Sheet covers close the gap between the two side plates of a bench press, and at two places an M4 x 10 screw in the middle of the gap must find a thread behind the sheet. The plates are 10 mm thick and 52 mm apart, and may be bored through on the part's axis, which lies 5 mm behind the sheet's inner face; at one place the screw comes from below, 20° off the vertical, through 1.5 mm of sheet, and at the other it comes level from the rear through 3 mm. The same part should serve both places, 600 a year in all, go in before the second plate closes the frame, and bear a pull of 200 N on the cover.

One part has to meet screws from two directions. A round bar with round ends can turn in the plates until its cross thread faces the screw, so no angle has to be set.

The middle is 10 mm in diameter, so the sheet lies against it. The ends are turned to 5.96 mm for 6 mm holes. Their shoulders stand 51.9 mm apart: the closed plates hold the bar captive with 0.1 mm of play, and it needs no fastening of its own. At 71 mm over all, the ends stay 0.5 mm inside the plates' outer faces.

The M4 thread runs right through, so 7 to 8.5 mm of the screw enters it. A pull of 200 N puts 100 N x 31 mm = 3.1 N m on the bar, under 80 N/mm² beside the hole.

Bright free-cutting bar needs turning only at the ends. It is zinc plated.

The model, in FreeCAD:

```python
"""Cover bar."""

import FreeCAD as App
import Part
from FreeCAD import Vector

RIGHT = Vector(1, 0, 0)
RUN = 0.04
EDGE = 0.5
GAP = 52
PLATE_T = 10
OUTER = GAP / 2 + PLATE_T
BAR_D = 10
BAR_END_D = 6
SHOULDERS = GAP - 0.1  # the bar lies captive between the plates


def bore(shape, points, way, d, depth):
    """Flat-bottomed or through holes from points on a face."""
    return shape.cut([Part.makeCylinder(d / 2, depth, p, way) for p in points])


length = 2 * OUTER - 1
bar = Part.makeCylinder((BAR_END_D - RUN) / 2, length, Vector(0, 0, -length / 2))
bar = bar.makeChamfer(EDGE, [e for e in bar.Edges if isinstance(e.Curve, Part.Circle)])
bar = bar.fuse(Part.makeCylinder(BAR_D / 2, SHOULDERS, Vector(0, 0, -SHOULDERS / 2)))
bar = bar.removeSplitter()
# the drill starts and ends clear of the round bar
bar = bore(bar, [Vector(-BAR_D, 0, 0)], RIGHT, 4, 2 * BAR_D)

result = bar
Part.show(result)
```
